On a small foosball table the figures hang feet down from 8 mm plated rods and should stay at whatever angle a player leaves them. Each rod passes through two of these parts, one in the outer face of each side panel. The panel is 12 mm MDF with a 15 mm hole; a bush in the inner face takes up 5.8 mm of its depth but leaves a 12.6 mm bore free inside. The handle's guard comes to 9 mm from the panel. The rod set's imbalance is 1.6 N mm, and a rod must still slide with less than 4 N. The handle may be pulled sideways with 90 N as far as 142 mm from the panel, and the play should be 0.3 to 0.5 mm. Indoor use, 400,000 pieces a year.

Holding and sliding pull against each other, so the drag must be small and steady. Two spring fingers moulded with the bush give that, in acetal, which springs back well and slides on plated steel.

The fingers are 11.5 mm long, nearly the panel's thickness, and reach into the other bush's free bore. They taper from 4 to 2.8 mm in width. Only a pad near each tip presses, set 0.3 mm into the rod's surface, with an estimated 1.4 N. On two new bushes, at a friction of 0.125, that holds 4 × 1.4 × 0.125 × 4 = 2.8 N mm; at 0.3 it drags 1.7 N. Acetal kept bent loses about half its force within months, which leaves 1.4 N mm, less than the imbalance. The rod's weight makes up the rest: its steel tube, 8 × 1 mm and 449 mm long, weighs 0.76 N and adds 0.76 × 0.125 × 4 = 0.4 N mm. So 1.8 N mm hold against 1.6, a thin margin. Try it on bushes that have sat on a rod for some weeks; if the figures swing, set the pads 0.4 mm deep, which drags 2.2 N when new.

Elsewhere the fingers stand clear, so the rigid collar, with its 8.4 mm bore, takes the side load. It stands 3 mm off the panel, 6 mm short of the guard. An 18 mm flange seats on the board, and a 15.7 mm barbed ring on the sleeve grips the hole.

The part in FreeCAD (millimetres):

```python
"""Outer bush: the bush of the inner face with two fingers added that press on the rod, so that its figures stay at any angle."""

from math import radians, tan
import FreeCAD as App
import Part
from FreeCAD import Vector

ROD_D = 8
FLANGE_D, FLANGE_T, COLLAR_D, COLLAR_H, CROWN = 18, 1.5, 14, 3, 0.3
BUSH_HOLE, SLEEVE_L = 15, 5.8  # each bush is pressed into its side of the panel
BUSH_GRIP, BITE_D, BITE_L = 0.1, 15.7, 2  # a barbed ring on the sleeve bites into the board
BUSH_BORE, SOCKET_D, LEAD_IN = 8.4, 12.6, 0.4
FINGER_L, FINGER_W, FINGER_T, FINGER_TIP, FINGER_TAPER = 11.5, 4, 1.3, 0.8, 3  # two springs on the outer bush brake the rod
FINGER_PAD, FINGER_RAMP, FINGER_PRESS = 1, 1, 0.3  # only a pad near the tip presses, so the collar bears the rod's side load
SEAT_DRAFT = 0.5


def polygon_face(points):
    return Part.Face(Part.makePolygon([*points, points[0]]))


def revolved(profile):
    """Turn a profile of (radius, z) points about Z, with its seam on +Y, clear of the fingers."""
    face = polygon_face([Vector(0, radius, z) for radius, z in profile])
    return face.revolve(Vector(0, 0, 0), Vector(0, 0, 1), 360)


def bush_socket():
    return Part.makeCone(
        SOCKET_D / 2 + SLEEVE_L * tan(radians(SEAT_DRAFT)), SOCKET_D / 2, SLEEVE_L, Vector(0, 0, -SLEEVE_L))


def make_inner_bush():
    """The body that both bushes share: its collar bears the rod, and its barbed sleeve holds in the panel."""
    bore = BUSH_BORE / 2
    collar = revolved([
        (bore, 0), (FLANGE_D / 2, 0), (FLANGE_D / 2, FLANGE_T), (COLLAR_D / 2, FLANGE_T + CROWN),
        (COLLAR_D / 2 - CROWN, COLLAR_H), (bore + LEAD_IN, COLLAR_H), (bore, COLLAR_H - LEAD_IN)])
    rim = [e for e in collar.Edges
           if isinstance(e.Curve, Part.Circle)
           and e.Curve.Radius > FLANGE_D / 2 - 0.01 and e.Curve.Center.z > 0.01]
    collar = collar.makeFillet(0.6, rim)

    sleeve = Part.makeCylinder((BUSH_HOLE + BUSH_GRIP) / 2, SLEEVE_L, Vector(0, 0, -SLEEVE_L))
    bottom = min(sleeve.Edges, key=lambda e: e.CenterOfMass.z)
    sleeve = sleeve.makeChamfer(LEAD_IN, [bottom])
    barb = Part.makeCone(BUSH_HOLE / 2, BITE_D / 2, BITE_L, Vector(0, 0, -2 * BITE_L))
    return collar.fuse(sleeve.fuse(barb).cut(bush_socket()))


FINGER_R, FINGER_ARM = ROD_D / 2 - FINGER_PRESS, FINGER_L - FINGER_PAD - 2 * FINGER_RAMP
FINGER_FACE = [(BUSH_BORE / 2, 0), (BUSH_BORE / 2 - FINGER_ARM * tan(radians(SEAT_DRAFT)), -FINGER_ARM),
               (FINGER_R + FINGER_PAD * tan(radians(FINGER_TAPER)), -FINGER_ARM - FINGER_RAMP), (FINGER_R, FINGER_RAMP - FINGER_L)]  # radius, z


def finger_strip(*back):
    """What lies between the fingers' face and the given back, cut to their tapering width."""
    ring = revolved([*FINGER_FACE, *back])
    root = FINGER_W / 2
    tip = root - FINGER_L * tan(radians(FINGER_TAPER))
    x = -BUSH_HOLE / 2
    width = polygon_face([
        Vector(x, -root, 0), Vector(x, -tip, -FINGER_L), Vector(x, tip, -FINGER_L), Vector(x, root, 0),
    ]).extrude(Vector(BUSH_HOLE, 0, 0))
    return ring.common(width)


r = BUSH_BORE / 2
result = make_inner_bush().fuse(
    finger_strip((r, -FINGER_L), (r + FINGER_TIP, -FINGER_L), (r + FINGER_T, 0))).removeSplitter()
Part.show(result)
```
